Design the vane that tells a linear module where its carriage is. It rides on the carriage and passes through three slotted light sensors on the base's wall. Datum: midway between its two M3 threads, 50 apart, on the carriage's flat side; z up, y outward.

- The sensors' slots are 5 wide, centred at y 8.5, open at the top at z −22.5, with floors at z −31.5.
- The vane's two ends set the switching points: x −18 and x +23.
- The base's wall stands at y 1.5 and ends at z −17.
- A socket panel stands beside the path, from y 13.5 outward.

Speed is 1 m/s, with hard stops now and then. It carries no load but must not flutter into a sensor.

The blade has to hang 8.5 mm outboard of the face it is screwed to, and clear the top of a wall on its way. A joggle does both: the sheet steps out by 7.75 mm at 45 degrees, and has finished stepping before it reaches the wall's top.

It is DC01 sheet, 1.5 mm thick, laser cut, joggled on the brake and zinc plated. In a 5 mm slot that leaves 1.75 mm on each side. The blade ends at z −29, so it dips 6.5 mm into the slots and stays 2.5 mm off their floors.

The blade is 41 mm long, from x −18 to +23, and the laser cuts both switching edges in one piece. Above z −21 the flag widens to 60 mm to take the screws. Those shoulders pass 1.5 mm over the sensors and keep the blade stiff.

CAD program (CadQuery, mm):

```python
"""Sensor flag."""

import math
import cadquery as cq

CLEAR = {2: 2.4, 3: 3.4, 4: 4.5, 5: 5.5, 6: 6.6}
SHEET = BEND_R = 1.5
BASE_W = 135
CARRIAGE_L = 210
CARRIAGE_W = 132
LOAD_FROM_END = 70
FLAG_HOLES = 50
STROKE, LIMIT_MARGIN = 1000, 1
CARRIAGE_X0, CARRIAGE_X1 = -LOAD_FROM_END, CARRIAGE_L - LOAD_FROM_END
STROKE_X = [(end * STROKE - CARRIAGE_X0 - CARRIAGE_X1) / 2 for end in (-1, 1)]
SENSOR_X = (-554, 463, 489)
SENSOR_SLOT_Y = 7
FLAG_L, FLAG_UP, FLAG_JOG, FLAG_ANGLE, FLAG_SHOULDER, FLAG_DOWN = 60, 5, 7, 45, 21, 29
BLADE_X0, BLADE_X1 = SENSOR_X[0] - STROKE_X[0] + LIMIT_MARGIN, SENSOR_X[2] - STROKE_X[1] - LIMIT_MARGIN
FLAG_OFFSET = (BASE_W - CARRIAGE_W) / 2 + SENSOR_SLOT_Y - SHEET / 2
FLAG_JOG_END = FLAG_JOG + FLAG_OFFSET / math.tan(math.radians(FLAG_ANGLE))


def flag_face():
    """The flag seen from the side (x, z); z = 0 is the line of its screws."""
    return (
        cq.Workplane("XZ")
        .polyline([(BLADE_X1, -FLAG_DOWN), (BLADE_X1, -FLAG_SHOULDER), (FLAG_L / 2, -FLAG_SHOULDER), (FLAG_L / 2, FLAG_UP),
                   (-FLAG_L / 2, FLAG_UP), (-FLAG_L / 2, -FLAG_SHOULDER), (BLADE_X0, -FLAG_SHOULDER), (BLADE_X0, -FLAG_DOWN)])
        .close()
        .extrude(FLAG_L, both=True)
        .edges("|Y and (not >Z)").fillet(1.5)
        .edges("|Y and >Z").fillet(2)
    )


outer, inner, mitre = BEND_R + SHEET, BEND_R, SHEET * math.tan(math.radians(FLAG_ANGLE / 2))
flag = (
    cq.Workplane("YZ")
    .polyline([(0, FLAG_UP), (0, -FLAG_JOG), (FLAG_OFFSET, -FLAG_JOG_END), (FLAG_OFFSET, -FLAG_DOWN), (FLAG_OFFSET + SHEET, -FLAG_DOWN),
               (FLAG_OFFSET + SHEET, mitre - FLAG_JOG_END), (SHEET, mitre - FLAG_JOG), (SHEET, FLAG_UP)])
    .close()
    .extrude(FLAG_L / 2, both=True)
)
for y, z, radius in [(0, -FLAG_JOG, outer), (FLAG_OFFSET, -FLAG_JOG_END, inner),
                     (FLAG_OFFSET + SHEET, mitre - FLAG_JOG_END, outer), (SHEET, mitre - FLAG_JOG, inner)]:
    flag = flag.edges("|X").edges(cq.selectors.NearestToPointSelector((0, y, z))).fillet(radius)

holes = (
    cq.Workplane("XZ")
    .pushPoints([(side * FLAG_HOLES / 2, 0) for side in (-1, 1)])
    .circle(CLEAR[3] / 2)
    .extrude(-SHEET)
)
flag = flag.intersect(flag_face()).cut(holes)

result = flag
```
